- Keeps two phases of a motor winding apart where their coils cross, just outside the stator core.
- Datum: the motor axis, the core's end face, and the middle of the crossing coil.
- The crossing coil lies between 53.5 and 57.5 mm radius, 4 to 16 mm from the face. Its own legs come down at ±22.5 degrees, each 4.6 degrees to either side.
- Two legs of other phases pass under it at ±7.5 degrees, also 4.6 degrees to either side, out to 53 mm radius.
- Slot linings stand 3 mm out of the face, out to 53.2 mm radius.
- A flat insulating sheet, 0.25 mm thick, lies across the winding 16 mm from the face. This part passes through a notch in it, which reaches 13.6 degrees to either side and out to 53.5 mm radius.
- Up to 650 V between phases, 155 °C, varnished afterwards.
- 60,000 a year.

Only 0.3 mm lies between the slot linings at 53.2 mm radius and the crossing coil at 53.5. A 0.25 mm sheet of polyester film faced with aramid paper fits there, curved to 53.2 mm so that it tucks in behind the linings.

It spans 27 degrees. The two legs under it reach 12.1 degrees to each side, so it laps them by 1.4 degrees, and it stays 4.4 degrees clear of the crossing coil's own legs. The notch in the flat sheet leaves it only 0.1 degree, or 0.09 mm, at each side, so the die should err toward a short blank.

Along the axis it runs from 0.5 to 20 mm off the core. The lower end overlaps the linings, and the upper end stands 4 mm past the crossing coil, which lengthens the path round the edge. The blank is a plain rectangle off a steel-rule die, curved hot over a form.

CAD program (OpenSCAD, mm):

```openscad
/*
Phase separator. Tucked behind the liners' cuffs, it parts an outer coil from the two inner coils that pass under it.

z runs along the motor axis, away from the core. Its zero is the middle of the separator, 10.25 off the core's end face.
x points to the middle of the crossing coil.
*/

$fn = 720;

SLOT_FLOOR_R = 53.2;
VARNISH = 0.02;
PAPER_T = 0.25;
PAPER_ANGLE = 27;
PAPER_FROM = 0.5;
PAPER_TO = 20;
PAPER_R = SLOT_FLOOR_R + VARNISH;

high = (PAPER_TO - PAPER_FROM) / 2;

module separator() {
    rotate([0, 0, -PAPER_ANGLE / 2])
        rotate_extrude(angle = PAPER_ANGLE)
            translate([PAPER_R, -high])
                square([PAPER_T, 2 * high]);
}

separator();
```
